- Carries current, shielding gas and a 4 mm wire liner from a robot torch's clamp to its tip.
- Datum: the neck's rear end, with the torch axis running forward.
- The clamp has a 16.04 mm bore and grips the first 20 mm. A slot in it takes a 4 mm key at 16 mm, square to the plane of the bend.
- A cable pin enters the rear end with a nose 10.9 mm across and 8 mm long, which carries an O-ring.
- The tip's axis crosses the torch axis at 77 mm and slopes down at 53°. The tip holder's shoulder sits 96 mm beyond that crossing; its spigot is 9.9 mm across and 8 mm long.
- Current is 350 A at 60% duty, close to the arc.
- A crash loads the neck with up to 8 N m before the torch gives way.
- 1,000 a year.

A single copper tube can do all three jobs, so I bend the neck from 16 x 3 mm tube and nickel-plate it. Its section is 122 mm², or 350 ÷ 122 = 2.9 A/mm². The 10 mm bore takes the liner with room for gas round it, and fits the tip holder's spigot as it is.

A crash bends the tube at the clamp with 8,000 ÷ 341 = 23 MPa, which soft copper bears.

The bend has a radius of 88 mm, 5.5 times the diameter, so the wire slides round gently. It leaves 33 mm straight at the rear, more than the clamp's 20, and 52 mm straight at the tip.

The rear end is reamed to 11 mm, 9 mm deep, for the pin's nose. A cone 13 mm wide at the mouth leads the O-ring in without cutting it. A reamed 4 mm hole in the side, 16 mm from the end, holds the key that fixes the torch's angle.

The model, in CadQuery:

```python
"""Torch neck."""

import math
import cadquery as cq

HEAD_END = 336
NECK_D, NECK_START, NECK_KNEE, NECK_RADIUS, NECK_ANGLE, NECK_END = 16, 316, 393, 88, 53, 96


def polar(radius, angle, centre=(0, 0)):
    return centre[0] + radius * math.cos(math.radians(angle)), centre[1] + radius * math.sin(math.radians(angle))


NOSE_D = 11
KEY_X = HEAD_END - 4
NECK_MOUTH = 13  # O-ring's lead-in, a 60 degree cone
NECK_WALL = 3


def swan_neck(outside, bore, start, end):
    """A tube along the neck: start counts from the neck's root, end from its knee."""
    knee = (NECK_KNEE - NECK_START, 0)
    tangent = NECK_RADIUS * math.tan(math.radians(NECK_ANGLE / 2))
    path = (
        cq.Workplane("XZ")
        .moveTo(start, 0)
        .lineTo(knee[0] - tangent, 0)
        .tangentArcPoint(polar(tangent, -NECK_ANGLE, knee), relative=False)
        .lineTo(*polar(end, -NECK_ANGLE, knee))
    )
    return cq.Workplane("YZ", origin=(start, 0, 0)).circle(outside / 2).circle(bore / 2).sweep(path)


tube = swan_neck(NECK_D, NECK_D - 2 * NECK_WALL, 0, NECK_END)
neck = (
    tube
    # for the pin's nose, and the key
    .copyWorkplane(cq.Workplane("ZY"))
    .cskHole(NOSE_D, NECK_MOUTH, 60, depth=9)
    .copyWorkplane(cq.Workplane("XZ", origin=(KEY_X - NECK_START, -NECK_D / 2, 0)))
    .hole(4, depth=4)
)

result = neck
```
